- Leads a servo's cable out of the case and keeps pulls on it away from the solder joints.
- Cable: flat ribbon of three cores, 4.2 × 1.4 mm.
- Opening in the end wall: 6.4 mm wide and 2.8 mm high, centred on the cable. It is a notch in a plastic cap, closed above by a metal ring.
- Wall thickness: 1 to 1.1 mm at the cap, 1.17 mm at the ring.
- Room: 3 mm outside the wall; inside, the cap's floor is 2 mm below the cable's centre.
- It goes on the cable before soldering, and drops into the notch before the case closes.
- Damp air; handled whenever the servo is plugged in.
- 50,000 pieces yearly.

Rubber can grip the cable and fill the opening at once, so this is a single NBR moulding with a groove round it.

The neck is 6.6 × 3 mm, 0.2 mm larger than the opening each way. Closing the case squeezes it, and that tightens it on the cable. The slot is 4 × 1.2 mm, again 0.2 mm under the ribbon.

Flanges of 8 × 3.8 mm, each 1 mm thick, lie on both sides of the wall and take a pull in either direction. They stand 1.25 mm apart to clear the thicker part of the wall. The lower edge stays 0.1 mm above the cap's floor. Outside, a 0.8 mm nose supports the cable a little further, 1.8 mm from the wall in all.

The mould parts at the middle of the cable. A flat blade forms the slot and draws out first.

CAD program (build123d, mm):

```python
"""Strain relief. Sits in the cap's notch; x = 0 is the outer face of the case and z = 0 the middle of the lead."""

from build123d import *

wall = 1.25
notch_w = 6.4
notch_h = 2.8
lead_d = 1.4
relief_flange, relief_nose, relief_squeeze = (1, 8, 3.8), 0.8, 0.2  # tight in its notch and on the lead
relief_slot = (3 * lead_d - relief_squeeze, lead_d - relief_squeeze)

flange_t, flange_w, flange_h = relief_flange
with BuildPart() as relief:
    with Locations((wall / 2, 0, 0)):
        Box(wall, notch_w + relief_squeeze, notch_h + relief_squeeze)
    with BuildSketch(Plane.YZ.offset(-flange_t), Plane.YZ.offset(wall)):
        RectangleRounded(flange_w, flange_h, 0.5)
    extrude(amount=flange_t)
    with BuildSketch(Plane.YZ.offset(-flange_t)):
        SlotOverall(notch_w + 0.4, flange_h - 0.2)
    extrude(amount=-relief_nose, taper=5)
    with BuildSketch(Plane.YZ):
        SlotOverall(*relief_slot)
    extrude(amount=notch_w, both=True, mode=Mode.SUBTRACT)

result = relief.part
```
